The rotor and output shaft of a 7 bar air motor (3,000 a year) carries 4.2 N m and 400 N sideways at the middle of its shaft end, which is 14 j6 by 30 mm with a 5 mm key and an M5 end thread. Behind the shaft end's shoulder, a 17 mm shaft seal lies at 2 to 9 mm, a 17 × 12 mm bearing at 11 to 23 mm, the chamber's end walls at 29.5 and 53.6 mm, and a 12 × 10 mm bearing at 62.1 to 72.1 mm, with 1 mm of shim rings on the chamber side of each bearing, and wall holes of 20 and 17 mm. The 73 mm chamber is 3.5 mm off the shaft axis and needs gaps of 0.05 mm at the nearest point, 0.04 mm in front and 0.035 mm behind; four vanes, 5 mm thick, slide with their feet 12.5 to 19.5 mm from the axis, and opposite feet are pushed by 4.5 mm pins that share a straight hole and bear within 4 mm of mid-length.

Rotor and shaft are one forging in 42CrMo4, so no joint carries the torque, and journals, rim and end faces are ground between the same two centres. The gaps give a rotor 65.9 mm across and 24.025 mm long.

The slots are 5.1 mm wide, reach in to 12 mm from the axis and run out at both ends, so a cutter passes straight through. That leaves 0.5 mm under a vane at its innermost. Two 4.55 mm cross holes lie 3.2 mm either side of mid-length and miss each other by 1.85 mm of steel.

The side load bends the front journal with 400 × 32 = 12.8 N m, only 27 MPa at 17 mm. Journals are 0.01 mm over size to grip the inner rings, and end in grinding reliefs. The hardened seal track is 16.8 mm, so the bearing passes over it without scratching it. The keyway is 3 mm deep and open at the shaft's end.

The part in CadQuery (millimetres):

```python
"""Rotor. The shoulder of the shaft end lies on z = 0; the slots lie along X and Y, with the keyway between them."""

import cadquery as cq
from math import radians, sqrt, tan

M5 = (5, 0.8, 4.2)
FRONT_BEARING, REAR_BEARING = (17, 40, 12), (12, 32, 10)  # 6203 and 6201: bore, outside, width
JOURNAL_FIT = 0.01
SET_T = 1
DROP = 3.5  # body, bore and plates lie this far below the shaft
BODY_L = 24
BORE_D = 73
SHIM_T = 0.05
MOUTH = 0.4  # countersink of tapped holes, a side
PLATE_T = 17.5
FRONT_FLOOR = 6.5
FLANGE_T = 12
REAR_FLOOR = 8.5
END_D, END_L = 14, 30
KEY_W, KEY_DEPTH, KEYWAY_START = 5, 3, 2.5
END_TAP, END_DRILL = 12.5, 15
END_CENTRE_D, TAIL_CENTRE_D = 7.4, 4  # rotor and journals are ground between these 60 degree centres
TRACK_D, TRACK_L = 16.8, 9.5  # the bearing passes over the seal's track without touching it
FRONT_NECK_D = 19
REAR_NECK_D = 16
GROOVE_W, GROOVE_DEPTH = 2, 0.3  # grinding reliefs
TOP_GAP, SLOT_ROOT, SLOT_W = 0.05, 12, 5.1
FRONT_GAP, REAR_GAP = 0.04, 0.035  # the air and a side load both push the rotor toward the drive plate
ROTOR_D, ROTOR_L = BORE_D - 2 * (DROP + TOP_GAP), BODY_L + 2 * SHIM_T - FRONT_GAP - REAR_GAP
VANE_ANGLES = range(45, 360, 90)  # with the keyway at the top
PIN_HOLE, STAGGER = 4.55, 3.2
PLATE_AT = -FLANGE_T - PLATE_T
BODY_AT = PLATE_AT - SHIM_T - BODY_L / 2
REAR_AT = BODY_AT - BODY_L / 2 - SHIM_T
ROTOR_FRONT_AT, ROTOR_REAR_AT = PLATE_AT - FRONT_GAP, REAR_AT + REAR_GAP
FRONT_BEARING_AT = PLATE_AT + FRONT_FLOOR
REAR_BEARING_AT = REAR_AT - REAR_FLOOR
FRONT_SHOULDER_AT, REAR_SHOULDER_AT = FRONT_BEARING_AT - SET_T, REAR_BEARING_AT + SET_T
TAIL_AT = REAR_BEARING_AT - REAR_BEARING[2] - 1


def point(d):
    """Length of a 140 degree drill's point."""
    return d / 2 * tan(radians(20))


def turned(*outline):
    """The solid that an outline of (radius, z) sweeps about Z."""
    return cq.Workplane("XZ").polyline(outline).close().revolve(360, (0, 0, 0), (0, 1, 0))


def tapped(thread, tap_depth, drill_depth, mouth=MOUTH):
    """A countersunk, tapped blind hole that runs down from z = 0."""
    r, core = thread[0] / 2, thread[2] / 2
    return turned((0, 0), (r + mouth, 0), (r, -mouth), (r, -tap_depth), (core, -tap_depth),
                  (core, -drill_depth), (0, -drill_depth - point(2 * core)))


def shaft_front():
    """Shaft end, seal track, front journal with its relief, and neck, up to the rotor's face."""
    end, track, journal, neck = END_D / 2, TRACK_D / 2, (FRONT_BEARING[0] + JOURNAL_FIT) / 2, FRONT_NECK_D / 2
    groove = FRONT_BEARING[0] / 2 - GROOVE_DEPTH
    return [(end - 1, END_L), (end, END_L - 1), (end, 0), (track - 0.4, 0), (track, -1), (track, -TRACK_L), (journal, -TRACK_L - 0.5),
            (journal, FRONT_SHOULDER_AT + GROOVE_W), (groove, FRONT_SHOULDER_AT + GROOVE_W), (groove, FRONT_SHOULDER_AT),
            (neck, FRONT_SHOULDER_AT), (neck, ROTOR_FRONT_AT)]


def shaft_rear():
    """Rear journal with its relief, and neck, up to the rotor's face."""
    journal, neck = (REAR_BEARING[0] + JOURNAL_FIT) / 2, REAR_NECK_D / 2
    groove = REAR_BEARING[0] / 2 - GROOVE_DEPTH
    return [(journal - 0.5, TAIL_AT), (journal, TAIL_AT + 1),
            (journal, REAR_SHOULDER_AT - GROOVE_W), (groove, REAR_SHOULDER_AT - GROOVE_W), (groove, REAR_SHOULDER_AT),
            (neck, REAR_SHOULDER_AT), (neck, ROTOR_REAR_AT)]


def cross_holes():
    """Angle and offset along the shaft of the two pin holes, which pass each other."""
    return list(zip(VANE_ANGLES, (STAGGER, -STAGGER)))


r, end, tail = ROTOR_D / 2, END_CENTRE_D / 2, TAIL_CENTRE_D / 2
rotor = turned((0, END_L - end * sqrt(3)), (end, END_L), *shaft_front(), (r, ROTOR_FRONT_AT),
               (r, ROTOR_REAR_AT), *shaft_rear()[::-1], (tail, TAIL_AT), (0, TAIL_AT + tail * sqrt(3)))

slots = (
    cq.Workplane("XY", origin=(0, 0, ROTOR_REAR_AT))
    .polarArray(SLOT_ROOT, 0, 360, len(VANE_ANGLES))
    .box(r, SLOT_W, ROTOR_L, centered=(False, True, False))  # the lips are stoned round
)
rotor = rotor.cut(slots)

for angle, z in cross_holes():
    pin_hole = (
        cq.Workplane("YZ", origin=(0, 0, BODY_AT + z))
        .circle(PIN_HOLE / 2)
        .extrude(ROTOR_D / 2, both=True)
        .rotate((0, 0, 0), (0, 0, 1), angle - VANE_ANGLES[0])
    )
    rotor = rotor.cut(pin_hole)

keyway = (
    cq.Workplane("YZ", origin=(END_D / 2 - KEY_DEPTH, 0, KEYWAY_START + END_L))
    .slot2D(2 * END_L, KEY_W, 90)
    .extrude(KEY_W)
    .rotate((0, 0, 0), (0, 0, 1), VANE_ANGLES[0])
)
rotor = rotor.cut(keyway)
rotor = rotor.cut(tapped(M5, END_TAP, END_DRILL).translate((0, 0, END_L)))

result = rotor
```
